Floor of a centrifuge's vacuum chamber: 1 bar outside, about 0.1 Pa inside. 400 a year. Datum: spin axis and underside.

On top:
- Steel wall, radius 128 to 138, and loose guard ring, 111 to 127.5, standing at z 13; O-ring 263 × 3 under the wall
- Four thermoelectric modules, 40 mm square, 36 W each, at (±60,±28), z 15; M4 clamp screws at x ±60, y 0/±54, 1.1 kN each
- Sensor plate, M4: (±15,43)

Through: M10 tie bolts (±148,±100), from legs below.

Underneath:
- Drive in rubber mounts, M5 at radius 43, 45°; its 62 mm head enters the floor and sways; O-ring 66 × 5
- Diffusion pump, 24 mm bore at (0,84), M4 at ±25
- Heat sinks, M4: x ±80, y ±45/±132
- M10×1: (±26,−93); M12×1: (0,−90), (−26,−61); M4: (0,−122)

The modules' heat must cross this plate to the sinks, so it is aluminium: 6061-T6, 318 × 292 × 15 mm, cut from plate, then milled and drilled.

Air pressure bends it between the wall's edges. A whole disc would see 1.24 × 0.101 × (133 / 15)² = 10 MPa; the central hole about doubles that, still far below the alloy's 275 MPa yield. The thickness also leaves depth for blind threads. Screws from below end at least 3.9 mm short of the vacuum side, so they need no seals.

A ring 2 mm deep is milled to seat guard ring and wall, with 0.2 mm of play outside the wall. In it lies the O-ring's groove, 2.4 mm deep, which squeezes the 3 mm cord by a fifth.

The central hole is 64 mm wide and leaves the drive's head 1 mm all round to sway. The tie bolts pass outside the wall, where they need no sealing.

The part in CadQuery (millimetres):

```python
"""Chamber floor."""

from math import cos, radians, sin
import cadquery as cq

PLATE = (318, 292)
FLOOR_T = 15
SEAT_DEPTH = 2
GUARD_R, WALL_R = (111, 127.5), (128, 138)
WALL_SEAL = (263, 3)
SQUEEZE = 0.2
TIES = [(x, y) for x in (-148, 148) for y in (-100, 100)]
TIE_HOLE = 11
MODULE_X = 60
CLAMP_Y = (-54, 0, 54)
CLAMPS = [(x, y) for x in (-MODULE_X, MODULE_X) for y in CLAMP_Y]
SINK_X = 85
SINK_SCREW_Y = (-132, -45, 45, 132)
FIN_PITCH = 10
SIGNAL_AT = (-26, -61)
GAUGE_AT = (-26, -93)
VENT_AT = (26, -93)
FEED_AT = (0, -90)
CUTOUT_AT = (0, -122)
PERCH_SCREWS = [(-15, 43), (15, 43)]
PORT_Y = 84
PORT_D = 24
PORT_SCREWS = [(x, y) for x in (-25, 25) for y in (-25, 25)]
DRIVE_HOLE = 64
DRIVE_SCREW_R = 43
UP = 1
DOWN = -1


def shifted(points, by):
    return [(x + by[0], y + by[1]) for x, y in points]


def on_circle(r, count, start):
    return [(r * cos(radians(start + 360 * k / count)), r * sin(radians(start + 360 * k / count))) for k in range(count)]


def ring(inner, outer, low, high):
    return cq.Workplane("XY", origin=(0, 0, low)).circle(outer).circle(inner).extrude(high - low)


def groove(seal):
    """Inner and outer radius and depth of the groove for a face O-ring under vacuum."""
    bore, cord = seal
    return bore / 2, bore / 2 + 1.3 * cord, (1 - SQUEEZE) * cord


def drill(body, holes, z, way):
    """Drilled holes; a tapped one is plain at its major diameter, over a pilot three pitches deeper."""
    face = cq.Workplane("XY", origin=(0, 0, z))
    for at, d, depth, tap in holes:
        body = body.copyWorkplane(face).pushPoints(at).circle(d / 2).cutBlind(way * depth)
        if tap:
            body = body.copyWorkplane(face).pushPoints(at).circle((d - tap) / 2).cutBlind(way * (depth + 3 * tap))
    return body


def chamber_plate(thickness, hole):
    plate = cq.Workplane("XY").rect(*PLATE).extrude(thickness).edges("|Z").fillet(3)
    return plate.cut(cq.Workplane("XY").circle(hole / 2).extrude(thickness))


SEAT_R = (GUARD_R[0] - 0.3, WALL_R[1] + 0.2)
DRIVE_SCREWS = on_circle(DRIVE_SCREW_R, 4, 45)
SINK_SCREWS = [(side * (SINK_X - FIN_PITCH / 2), y) for side in (-1, 1) for y in SINK_SCREW_Y]
# Holes: points, diameter, depth, the thread's pitch (0: not tapped)
FLOOR_TOP_HOLES = [(CLAMPS + PERCH_SCREWS, 4, 8, 0.7)]
FLOOR_HOLES = [
    (TIES, TIE_HOLE, FLOOR_T, 0),
    ([(0, PORT_Y)], PORT_D, FLOOR_T, 0),
    (DRIVE_SCREWS, 5, 8, 0.8),
    (shifted(PORT_SCREWS, (0, PORT_Y)) + [CUTOUT_AT], 4, 7, 0.7),
    (SINK_SCREWS, 4, 8.5, 0.7),
    ([GAUGE_AT, VENT_AT], 10, FLOOR_T, 1),
    ([FEED_AT, SIGNAL_AT], 12, FLOOR_T, 1),
]

inner, outer, depth = groove(WALL_SEAL)
floor = (
    chamber_plate(FLOOR_T, DRIVE_HOLE)
    .cut(ring(*SEAT_R, FLOOR_T - SEAT_DEPTH, FLOOR_T))
    .cut(ring(inner, outer, FLOOR_T - SEAT_DEPTH - depth, FLOOR_T))
)
floor = drill(floor, FLOOR_HOLES, 0, UP)
floor = drill(floor, FLOOR_TOP_HOLES, FLOOR_T, DOWN)

result = floor
```
